Each leg link of a walking robot hangs from a universal joint under the body's floor plate. This piece holds the joint's upper shank.

Take the floor's underside as datum, with z up.
- Floor: 10 mm thick, with a 10 mm hole on the joint's axis and two M5 threads 37 mm apart, either side of it.
- Joint: its centre is at z = -28 mm. The shank is 20 mm in diameter and ends at z = -4 mm. A 4 mm cross hole at z = -8 mm runs square to the line of the M5 threads.
- The link below swings 45° every way. Keep everything above z = -14 mm.
- Load along the link: 2,000 N push, 1,500 N pull.
- The joint must come off without disturbing the mount.
- Twelve a year.

Push and pull take different paths here. Push goes from the shank's end into the floor of a 20 mm socket, 8 mm deep, and on into the plate above. Pull goes through a 4 mm spring pin, which also lets the joint come off alone.

The socket's boss is 26 mm across, so the pin bears on 3 mm of wall at each side: 1,500 / (2 × 4 × 3) = 63 MPa, easy for 6061. The boss ends at z = -12 mm, 2 mm inside the limit.

A 5 mm flange, 50 by 28 mm, takes the two M5 screws. Their 8.5 mm heads clear the boss by about 1 mm. A 3 mm pilot in the floor's hole centres the mount, so the clearance holes don't decide where the joint sits.

I mill it from a block in two set-ups and drill the pin's hole in a jig.

CAD program (FreeCAD, mm):

```python
"""Joint mount."""

import FreeCAD as App
import Part
from FreeCAD import Vector

CLEAR = {3: 3.4, 4: 4.5, 5: 5.5, 6: 6.6}
SLIP = 0.04  # taken off a spigot that slips into its bore
LEAD_IN = 0.4
JOINT_DROP = 28
JOINT_D = 20
JOINT_PIN, JOINT_PIN_Z, JOINT_SOCKET = 4, 20, 8
MOUNT_L, MOUNT_W, MOUNT_T, MOUNT_H, MOUNT_HOLES = 50, 26, 5, 12, 37
MOUNT_PILOT, MOUNT_PILOT_H = 10, 3


def lead_in(d):
    """The chamfer at the mouth of a bore, down from z = 0."""
    return Part.makeCone(d / 2 - LEAD_IN, d / 2 + LEAD_IN, 2 * LEAD_IN, Vector(0, 0, -2 * LEAD_IN))


width = MOUNT_W + 2
plate = Part.makeBox(MOUNT_L, width, MOUNT_T, Vector(-MOUNT_L / 2, -width / 2, -MOUNT_T))
corners = [e for e in plate.Edges if abs(e.BoundBox.ZLength - MOUNT_T) < 0.01]
plate = plate.makeFillet(5, corners)

body = Part.makeCylinder(MOUNT_W / 2, MOUNT_H, Vector(0, 0, -MOUNT_H))

pilot = Part.makeCylinder((MOUNT_PILOT - SLIP) / 2, MOUNT_PILOT_H)
rim = [e for e in pilot.Edges if abs(e.CenterOfMass.z - MOUNT_PILOT_H) < 0.01]
pilot = pilot.makeChamfer(LEAD_IN, rim)

mount = plate.multiFuse([body, pilot]).removeSplitter()

socket = Part.makeCylinder(JOINT_D / 2, JOINT_SOCKET, Vector(0, 0, -MOUNT_H))
socket_mouth = lead_in(JOINT_D).rotated(Vector(0, 0, 0), Vector(1, 0, 0), 180)
mount = mount.cut(socket).cut(socket_mouth.translated(Vector(0, 0, -MOUNT_H)))

for x in (-MOUNT_HOLES / 2, MOUNT_HOLES / 2):
    mount = mount.cut(Part.makeCylinder(CLEAR[5] / 2, MOUNT_T + 2, Vector(x, 0, -MOUNT_T - 1)))

pin = Part.makeCylinder(
    JOINT_PIN / 2, width, Vector(0, -width / 2, JOINT_PIN_Z - JOINT_DROP), Vector(0, 1, 0)
)
mount = mount.cut(pin)

result = mount.removeSplitter()
Part.show(result)
```
